- Holds the controller board upright beside the pump motor of a benchtop chiller, with its data sockets at the back panel.
- Datum: bench level, middle of the cabinet's front; x right, y back, z up, in mm.
- Board: 140 x 100, upright and facing left, its back at x 104, lower edge at z 432. M3 fixing points at y 311.5 and 435.5, z 438 and 526. Solder joints on its back need 5 of air.
- Deck: top at z 420, M4 screws from above at x 130, y 270, 350, 430. Foam covers the deck out to x 110.
- Room: hood inside x 154 and below z 544; back panel from y 444.5.
- Data plugs push the board forward, at z 462 and 500.
- The display cable is tied near y 280, z 500.
- The deck can be cold and damp; the board must not touch it.
- 2,000 a year.

A single bent angle does this job: an upright for the board and a foot on the deck. It is 2 mm galvanised steel, laser-cut and bent once.

The upright runs from front to back, so a data plug pushes along the sheet and not across it, where it would bend easily. Its foot is 184 mm long and takes three screws 80 mm apart, which resist the tipping from sockets up to 80 mm above the deck. The foot turns outward, because foam covers the deck on the inner side.

The upright's inner face is at x 112. Four 4.2 mm holes take pressed-in standoffs 10 mm long, which start flush with the outer face. That leaves 8 mm of air behind the board. The sheet's rear edge is at y 442, 6.5 mm from the centres of the two rear holes; these standoffs need about 6 mm, or the edge bulges and they grip poorly. An edge at y 440 would leave them only 4.5 mm. At y 442 the sheet still stays 2.5 mm clear of the back panel. The upright ends at z 534, 8 mm above the top fixing points and 10 mm under the hood.

Two 6 x 3 mm slots leave a 5 mm bridge for the display cable's tie.

CAD program (CadQuery, mm):

```python
"""Board carrier."""

import cadquery as cq

SHEET = 1.5
PLATE = 2
DECK_Z = 420
REAR_WALL_Y = 446
CLEAR_4 = 4.5
CLINCH = {3: (4.2, 6.3, 1.5), 4: (5.4, 7.9, 2), 6: (8.7, 11, 4)}  # hole, body, height
BATH_W = 230
BATH_Y = 270
PORT_Y = REAR_WALL_Y - SHEET
CARRIER_X = 112
CONTROLLER_W = 140
CONTROLLER_Z = 482
CONTROLLER_HOLES = [(x, y) for x in (-62, 62) for y in (-44, 44)]
CARRIER_TIE = (280, 500)

BATH_X = BATH_W / 2 + 15
CARRIER_SCREWS = [(BATH_X, y) for y in (BATH_Y, BATH_Y + 80, 430)]


def carrier(ys, top):
    """An upright on the deck."""
    x = CARRIER_X
    return (
        cq.Workplane("XZ", origin=(0, ys[1], 0))
        .moveTo(x, top)
        .lineTo(x, DECK_Z + 2 * PLATE)
        .tangentArcPoint((2 * PLATE, -2 * PLATE), relative=True)
        .lineTo(138, DECK_Z)
        .lineTo(138, DECK_Z + PLATE)
        .lineTo(x + 2 * PLATE, DECK_Z + PLATE)
        .tangentArcPoint((-PLATE, PLATE), relative=True)
        .lineTo(x + PLATE, top)
        .close()
        .extrude(ys[1] - ys[0])
        .copyWorkplane(cq.Workplane("XY", origin=(0, 0, DECK_Z)))
        .pushPoints(CARRIER_SCREWS)
        .circle(CLEAR_4 / 2)
        .cutBlind(PLATE)
    )


plate = (
    carrier((258, 442), 534)  # the rear standoffs need 6 mm to the edge
    .copyWorkplane(cq.Workplane("YZ", origin=(CARRIER_X, PORT_Y - 1 - CONTROLLER_W / 2, CONTROLLER_Z)))
    .pushPoints(CONTROLLER_HOLES)
    .circle(CLINCH[3][0] / 2)
    .cutBlind(PLATE)
    .copyWorkplane(cq.Workplane("YZ", origin=(CARRIER_X, *CARRIER_TIE)))
    .pushPoints([(0, -4), (0, 4)])
    .rect(6, 3)  # cable tie bridge
    .cutBlind(PLATE)
)

result = plate
```
